Closing the rear of a small servo motor, this piece supports the shaft's floating bearing and carries the encoder. From the shell's rear face, rearward positive, it meets the shell's 54 mm bore, which is 2.5 deep and narrows to 52.4 beyond; an 8 x 22 x 7 bearing from -3 to 4, pushed forward by a wave spring that gives 40 N at 1 mm height; a 7.5 mm shaft tail; and at 8 a flat encoder base with an 18 mm bore, two M3 screws 23 mm above and below the axis, and four more at 32.5 mm on the diagonals, all reaching about 4.5 mm in. Four M3 socket screws on a 50 mm circle at the diagonals draw it onto the shell, and their heads must stay under the base; 2,000 a year are wanted.

The spring needs a seat deeper than the bearing: the 22.01 mm bore runs to 5, which leaves a nominal 1 mm behind the ring. The bearings' play, rings on the narrow side and the warm frame open that by about 0.25 mm, so the spring, at 50 N/mm, then gives about 28 N. The bore is a sliding fit, so the bearing can float.

I cast the bracket in A380, 64 across, with a 3.5 mm web, a rim about 3 mm thick and a 28 mm hub in the middle. The seat and the 53.97 mm spigot are then turned in one chucking, so that the bearing runs true to the shell. The spigot is four arcs, with gaps for the screws.

The shell screws' heads land on pads at 4.5. A 3 mm head ends at 7.5, half a millimetre under the encoder base. Bosses for the other M3 threads grow out of the rim, tapped blind so that nothing leaks into the motor.

On the rear a 17.98 mm pilot, 2 long, centres the base, and a 9 mm opening passes the shaft's tail.

CAD program (CadQuery, mm):

```python
"""Rear bracket."""

import math
import cadquery as cq

PITCH = {2.5: 0.45, 3: 0.5, 4: 0.7, 8: 1.0, 16: 1.5}
CLEAR = {2.5: 2.7, 3: 3.4, 4: 4.5}
LEAD_IN = 0.5
EDGE = 0.3
STOCK = 0.5  # on the machined faces of die castings
DRAFT_OUT, DRAFT_IN, ROOT_R, FOOT_R = 2, 3.5, 0.8, 0.5
DIAGONALS = (45, 135, 225, 315)
FLANGE = 65
SHELL_BORE = 54
SPIGOT_L, SPIGOT_BORE, SPIGOT_GAP, SPIGOT_PLAY = 2, 48.6, 8, 0.03
TIE_R = 25
TIE_PAD = 4.5
BRACKET, BRACKET_FLAT, BRACKET_T, CORNER_R = 64, 40, 8, 2.5
WEB, RIM, BOSS_R = 3, 3, 3.4
REAR_BEARING = (8, 22, 7)
REAR_HUB_D, REAR_HUB_L, REAR_BEARING_OUT, WAVE_H, REAR_OPENING = 28, 4, 3, 1, 9
BASE_PILOT = 18
BASE_SCREW_R = 23
COVER_SCREW_R = 32.5
COVER_TAP, COVER_DRILL = 5.3, 6.1


def polar(radius, angle):
    return radius * math.cos(math.radians(angle)), radius * math.sin(math.radians(angle))


def lean(height, angle):
    return height * math.tan(math.radians(angle))


def on_diagonals(radius):
    return [polar(radius, angle) for angle in DIAGONALS]


def octagon_points(across, flat):
    a, f = across / 2, flat / 2
    return [(a, -f), (a, f), (f, a), (-f, a), (-a, f), (-a, -f), (-f, -a), (f, -a)]


def octagon(across, flat, radius):
    """A square with cut corners."""
    points = octagon_points(across, flat)
    return cq.Sketch().polygon([*points, points[0]]).vertices().fillet(radius).reset()


def section(points):
    """A round piece, from the (radius, z) corners of its half."""
    return cq.Workplane("XZ").polyline(points).close().revolve(360, (0, 0, 0), (0, 1, 0))


def turned(outside, inside=None):
    """A turned piece, from (diameter, z) corners outside and inside, both with z rising."""
    inside = inside or [(0, outside[0][1]), (0, outside[-1][1])]
    return section([(d / 2, z) for d, z in [*outside, *reversed(inside)]])


def blind_thread(d, tapped, drilled):
    """The room of a blind tapped hole, from z = 0 down."""
    core = (d - PITCH[d]) / 2
    return section([(0, 0), (d / 2, 0), (d / 2, -tapped), (core, -tapped), (core, -drilled), (0, -drilled - lean(core, 31))])


def tray(across, lug, bosses=(), radius=BOSS_R - 0.4):
    """The mouth of a cored pocket: a square, less a lug round each cover screw and bosses that grow out of the wall, (distance from the axis, angle)."""
    corner = cq.Sketch().rect(FLANGE, FLANGE).vertices().fillet(lug).reset()
    sketch = (
        cq.Sketch()
        .rect(across, across)
        .push(on_diagonals(COVER_SCREW_R + math.sqrt(2) * (FLANGE / 2 - lug)))
        .each(lambda loc: corner.moved(loc), mode="s")
        .reset()
    )
    for distance, angle in bosses:
        sketch = sketch.push([polar(distance + FLANGE / 2, angle)]).slot(FLANGE, 2 * radius, angle, mode="s").reset()
    return sketch.vertices(">X or <X or >Y or <Y").fillet(1.8).reset()


def level_edges(part, z):
    return part.edges().filter(lambda edge: all(abs(edge.positionAt(t).z - z) < 1e-4 for t in (0, 0.5, 1)))


def feet(part, z, least, most=FLANGE):
    """The edges at z that run round the axis, between two diameters."""
    return [edge for edge in level_edges(part, z).vals() if edge.geomType() == "CIRCLE" and least < 2 * edge.radius() < most]


SPIGOT_D = SHELL_BORE - SPIGOT_PLAY


def spigot_casting(z, way):
    """The four arcs that centre an end piece in the shell, as cast on the face at z; the tie screws pass between them."""
    top, slope = z + way * SPIGOT_L, lean(SPIGOT_L, DRAFT_IN)
    ring = section([(SPIGOT_BORE / 2, z), (SHELL_BORE / 2 + STOCK + slope, z), (SHELL_BORE / 2 + STOCK, top), (SPIGOT_BORE / 2 + slope, top)])
    gaps = (
        cq.Workplane("XY", origin=(0, 0, top))
        .polarArray(TIE_R, DIAGONALS[0], 360, 4)
        .rect(SPIGOT_GAP, SPIGOT_GAP)
        .extrude(-way * (SPIGOT_L + 1), taper=DRAFT_IN)
    )
    return ring.cut(gaps)


def cored(d, mouth, floor):
    """(diameter, z) of a cored seat, with its stock and draft."""
    return [(d - STOCK - 2 * lean(abs(floor - mouth), DRAFT_OUT), floor), (d - STOCK, mouth)]


SWING = 100


def faced(profile, way):
    """What a lathe takes off one side of a casting, beyond a profile that runs from the middle outward."""
    far = profile[0][1] + way * 5
    return section([(d / 2, z) for d, z in [(0, profile[0][1]), *profile, (SWING, profile[-1][1]), (SWING, far), (0, far)]])


BASE_SCREWS = [(0, BASE_SCREW_R), (0, -BASE_SCREW_R)]
REAR_SEAT_FLOOR = REAR_BEARING[2] - REAR_BEARING_OUT + WAVE_H
BRACKET_CORE = (cored(REAR_OPENING, REAR_SEAT_FLOOR - STOCK, BRACKET_T + STOCK + SPIGOT_L) + cored(REAR_BEARING[1], -REAR_HUB_L - STOCK, REAR_SEAT_FLOOR - STOCK))[::-1]


def rear_bracket_casting():
    top = BRACKET_T + STOCK
    casting = (
        cq.Workplane("XY", origin=(0, 0, -STOCK))
        .placeSketch(octagon(BRACKET, BRACKET_FLAT, CORNER_R))
        .extrude(top + STOCK, taper=DRAFT_OUT)
    )
    mouth = tray(BRACKET - 2 * RIM, BOSS_R, [(BASE_SCREW_R, 90), (BASE_SCREW_R, 270)])
    pocket = cq.Workplane("XY", origin=(0, 0, top)).placeSketch(mouth).extrude(WEB - top, taper=DRAFT_IN)
    casting = level_edges(casting.cut(pocket), WEB).fillet(ROOT_R)
    pads = (
        cq.Workplane("XY", origin=(0, 0, WEB))
        .polarArray(TIE_R + BOSS_R, DIAGONALS[0], 360, 4)
        .slot2D(4 * BOSS_R + 0.4, 2 * BOSS_R + 0.4)
        .extrude(TIE_PAD - WEB, taper=DRAFT_IN)
    )
    root = REAR_HUB_D + 2 * lean(REAR_HUB_L, DRAFT_IN)
    pilot = BASE_PILOT + 2 * STOCK
    hub = turned([(REAR_HUB_D, -REAR_HUB_L - STOCK), (root, -STOCK), (root, WEB), (REAR_HUB_D - 0.2, top), (pilot + 2 * lean(SPIGOT_L, DRAFT_IN), top), (pilot, top + SPIGOT_L)])
    casting = casting.union(pads).union(hub).union(spigot_casting(-STOCK, -1))
    casting = casting.newObject(
        feet(casting, -STOCK, REAR_HUB_D, SPIGOT_BORE - 1) + feet(casting, -STOCK, SHELL_BORE) + feet(casting, top, BASE_PILOT, REAR_HUB_D - 1)
    ).fillet(FOOT_R)
    return casting.cut(turned(BRACKET_CORE))


BRACKET_FRONT = [(REAR_HUB_D + 2, -REAR_HUB_L), (REAR_HUB_D + 2, -SPIGOT_L), (SPIGOT_D - 2 * EDGE, -SPIGOT_L), (SPIGOT_D, EDGE - SPIGOT_L), (SPIGOT_D, 0)]
BRACKET_REAR = [(BASE_PILOT - 0.02 - 2 * EDGE, BRACKET_T + SPIGOT_L), (BASE_PILOT - 0.02, BRACKET_T + SPIGOT_L - EDGE), (BASE_PILOT - 0.02, BRACKET_T)]
BRACKET_BORE = [(REAR_BEARING[1] + 0.01 + 2 * LEAD_IN, -REAR_HUB_L), (REAR_BEARING[1] + 0.01, LEAD_IN - REAR_HUB_L), (REAR_BEARING[1] + 0.01, REAR_SEAT_FLOOR),
                (REAR_OPENING, REAR_SEAT_FLOOR), (REAR_OPENING, BRACKET_T + SPIGOT_L)]

bracket = (
    rear_bracket_casting()
    .cut(faced(BRACKET_FRONT, -1))
    .cut(faced(BRACKET_REAR, 1))
    .cut(turned(BRACKET_BORE))
    .copyWorkplane(cq.Workplane("XY", origin=(0, 0, BRACKET_T)))
    .pushPoints(on_diagonals(TIE_R))
    .hole(CLEAR[3])
)
thread = blind_thread(3, COVER_TAP, COVER_DRILL)
for x, y in on_diagonals(COVER_SCREW_R) + BASE_SCREWS:
    bracket = bracket.cut(thread.translate((x, y, BRACKET_T)))

result = bracket
```
